This part guides and seals one 10 mm rod at the front of an air cylinder. Measure from its own front face. The body's bore is 21 mm to 3.8 mm, then a 30° cone leads to a 20.6 mm seat, and another, from 22.8 to 23.3 mm, to 20 mm. One or two 4.2 mm air holes open into the seat, centred at 19.8 mm; their air must reach the chamber behind the part. The rear face, at 34 mm, is the piston's stop and takes 880 N blows. A retaining ring in the body's mouth holds the part and its rod seal in, through a 1 mm seal retainer, 20.8 x 14.3 mm, that ends 0.2 mm ahead of the front face. The part holds two 10 x 14 x 10 bushes, a 10 x 17 x 4.2 rod seal at the front and an 18.5 x 1 O-ring. The tool face is 65.2 mm ahead when extended and may have 0.15 mm of play each way, with 0.03 mm in the bushes. 6,000 a year, proof-tested at 15 bar.

The play limit sets the bushes' span. I put them at 5 to 15 mm and 23 to 33 mm, so the tool face moves 0.03 × (0.5 + 70.2/28) = 0.09 mm. Any looseness in the body would add to that, so two lands, 20.63 and 20.03 mm, press up to 0.03 mm tight into seat and bore.

It is turned from 6061-T6, with lands, bush seat and grooves in one clamping to keep them concentric. A groove 6 mm wide and 17 mm across lies under the air holes. Two milled flats, also 17 mm apart, lead on to the chamber. They open 21 mm² against a hole's 14 mm², and leave 1.5 mm of wall round the bush.

The O-ring groove lies at 13.5 mm, ahead of the air holes. The rod seal's recess is open to the front, with a tapered entry.

The part in build123d (millimetres):

```python
"""Bearing cartridge. Its front face is on z = 0, and its rear lies toward -z."""

import math
from build123d import *

BORE = 20
EDGE = 0.3  # broken edges and lead-ins
SEAL_LEAD = 30  # degrees to the axis, cones that a seal passes
LEAD = 1 / math.tan(math.radians(SEAL_LEAD)) / 2  # such a cone's length for each mm on its diameter
SLIP_PLAY = 0.07  # the cartridge's head and O-ring lands, in the body
GUIDE_PRESS = 0.03  # both lands of the cartridge in the body
MOUTH_D = 21
MOUTH_DEPTH = 7
SEAT_D = 20.6
CLIP_LIP = 1
PORT_FROM_END = 23
CLIP_T = 1
RETAINER_T = 1
ORING_GROOVE_DEPTH = 0.8
ORING_GROOVE_W = 1.4
ORING_GROOVE_D = SEAT_D - 2 * ORING_GROOVE_DEPTH
ROD_SEAL_OD = 17
CARTRIDGE_L = 34
HEAD_D, SPIGOT_D = MOUTH_D - SLIP_PLAY, SEAT_D - SLIP_PLAY
FRONT_LAND_D, NOSE_LAND_D = SEAT_D + GUIDE_PRESS, BORE + GUIDE_PRESS
FRONT_LAND_TO, LAND_TAPER_L = 11.5, 1
CARTRIDGE_GROOVE_FROM = 13.5  # the O-ring goes in ahead of the land, and stops short of the air holes
RETAINER_PLAY = 0.2  # so that the retaining ring always goes in
SEAL_RECESS_L, SEAL_ENTRY_D = 4.5, 17.8
BUSH_OD = 14
BUSH_L = 10
BUSH_SUNK = 0.5  # the outer bush stays clear of the rod seal
SPACER_L = 8
ROD_CLEAR_D = 11
GALLERY_D, GALLERY_W = 17, 6  # air groove under the air holes; two flats as deep lead on to the chamber
CARTRIDGE_AT = CLIP_LIP + CLIP_T + RETAINER_T + RETAINER_PLAY  # behind the body's front face
HEAD_SEATS_AT = MOUTH_DEPTH + SLIP_PLAY * LEAD  # where a head meets the step
CARTRIDGE_HEAD_L = HEAD_SEATS_AT - CARTRIDGE_AT
GALLERY_FROM = PORT_FROM_END - GALLERY_W / 2 - CARTRIDGE_AT
SPACER_FROM = SEAL_RECESS_L + BUSH_SUNK + BUSH_L
BUSH_SEAT_L = SPACER_FROM + SPACER_L + BUSH_L
CARTRIDGE_OUTSIDE = [(HEAD_D, -CARTRIDGE_HEAD_L), (FRONT_LAND_D, -CARTRIDGE_HEAD_L - (HEAD_D - FRONT_LAND_D) * LEAD), (FRONT_LAND_D, -FRONT_LAND_TO),
                     (SPIGOT_D, -FRONT_LAND_TO - LAND_TAPER_L), (SPIGOT_D, (SPIGOT_D - NOSE_LAND_D) * LEAD - GALLERY_FROM), (NOSE_LAND_D, -GALLERY_FROM)]
SIDES = (-1, 1)
BACK = (Align.CENTER, Align.CENTER, Align.MAX)


def rims(part, *circles):
    """The round edges about z that have these (diameter, z)."""
    return [e for e in part.edges().filter_by(GeomType.CIRCLE) for d, z in circles
            if abs(2 * e.radius - d) < 1e-3 and abs(e.arc_center.Z - z) < 1e-3 and abs(e.normal().Z) > 0.99]


def half_section(*corners):
    """The sketch to revolve about z, from corners (diameter, z)."""
    with BuildSketch(Plane.XZ, mode=Mode.PRIVATE) as section:
        Polygon(*[(d / 2, z) for d, z in corners], align=None)
    return section.sketch


def groove(root_d, front, width):
    """The sketch of an outside groove."""
    return half_section((root_d, front), (2 * BORE, front), (2 * BORE, front - width), (root_d, front - width))


with BuildPart() as cartridge:
    revolve(half_section((0, 0), (HEAD_D, 0), *CARTRIDGE_OUTSIDE, (NOSE_LAND_D, 2 * EDGE * LEAD - CARTRIDGE_L), (NOSE_LAND_D - 2 * EDGE, -CARTRIDGE_L), (0, -CARTRIDGE_L)), axis=Axis.Z)
    CounterBoreHole(ROD_CLEAR_D / 2, BUSH_OD / 2, BUSH_SEAT_L)
    CounterSinkHole(ROD_SEAL_OD / 2, SEAL_ENTRY_D / 2, SEAL_RECESS_L, 2 * SEAL_LEAD)
    chamfer(rims(cartridge, (HEAD_D, 0), (BUSH_OD, -SEAL_RECESS_L), (ROD_CLEAR_D, -CARTRIDGE_L)), EDGE)
    revolve(groove(ORING_GROOVE_D, -CARTRIDGE_GROOVE_FROM, ORING_GROOVE_W), axis=Axis.Z, mode=Mode.SUBTRACT)
    revolve(groove(GALLERY_D, -GALLERY_FROM, GALLERY_W), axis=Axis.Z, mode=Mode.SUBTRACT)
    with Locations(*[(side * (GALLERY_D + BORE) / 2, 0, -GALLERY_FROM - GALLERY_W) for side in SIDES]):  # air flats
        Box(BORE, BORE, CARTRIDGE_L, align=BACK, mode=Mode.SUBTRACT)

result = cartridge.part
```
